We need the last wheel of a pendulum clock's going train, the one that a dead-beat anchor stops and releases. It turns 162 times an hour, clockwise from the front, and must give 10,368 beats an hour, two for each tooth. The anchor's axis is 16.2 mm from the wheel's. Its two pallets are 84.4 degrees apart, seen from the wheel's axis, and work on a circle of 12 mm radius. Each is 3.5 degrees wide and 1.5 mm thick, and dips up to 1.4 mm inside that circle. Only the tooth tips may touch the pallets, and a tooth should drop freely by 1 to 2.5 degrees. The arbor offers a 3.525 mm seat and a 6 mm shoulder. The force at the tips stays below 0.01 N. 300 are made a year.

10,368 beats from 162 turns ask for 32 teeth. Half a pitch is 5.6 degrees. With 3.5 taken by the pallet and 0.6 by the tooth tip, the drop is 1.5 degrees.

The front of each tooth leans back by about 7 degrees from the radius, so only its tip meets the pallet. The gullets are 2 mm deep and clear the pallets by 0.6 mm. They end in a radius of 0.55 mm that a small cutter can leave.

The wheel starts and stops nearly three times a second, so it should be light. It is 1 mm brass with four windows, which leave 1.4 mm spokes and a rim of 1.2 mm under the gullets.

The blank is cut by laser. Its bore is reamed to 3.5 mm to press on the seat, and the teeth are milled one by one and polished.

The model, in CadQuery:

```python
"""Escape wheel."""

from math import cos, hypot, radians, sin
import cadquery as cq


def polar(r, angle):
    return r * cos(radians(angle)), r * sin(radians(angle))


WHEEL_BORE = 3.5
ESCAPE_R = 12
ESCAPE_TEETH = 32
TOOTH_TIP = 0.6
WHEEL_T = 1


def crossings(rim):
    windows = cq.Workplane("XY").circle(rim).circle(3.4).extrude(WHEEL_T)
    for way in (0, 90):
        arm = cq.Workplane("XY").rect(2 * rim + 1, 1.4).extrude(WHEEL_T)
        windows = windows.cut(arm.rotate((0, 0, 0), (0, 0, 1), way))
    return windows.edges("|Z").fillet(0.5)


def escape_tooth(way=0):
    """One tooth, from its back corner over the tip to the gullet ahead of it; the wheel runs clockwise."""
    return [polar(ESCAPE_R, way + TOOTH_TIP), polar(ESCAPE_R, way), polar(ESCAPE_R - 3.1, way + 2.6)]


piece = (
    cq.Workplane("XY")
    .polyline([p for i in range(ESCAPE_TEETH) for p in escape_tooth(-360 * i / ESCAPE_TEETH)])
    .close()
    .extrude(WHEEL_T)
)

# round the gullets
piece = (
    piece.edges("|Z")
    .filter(lambda e: hypot(e.Center().x, e.Center().y) < ESCAPE_R - 1)
    .fillet(0.55)
)

bore = cq.Workplane("XY").circle(WHEEL_BORE / 2).extrude(WHEEL_T)
result = piece.cut(bore).cut(crossings(ESCAPE_R - 3.2))
```
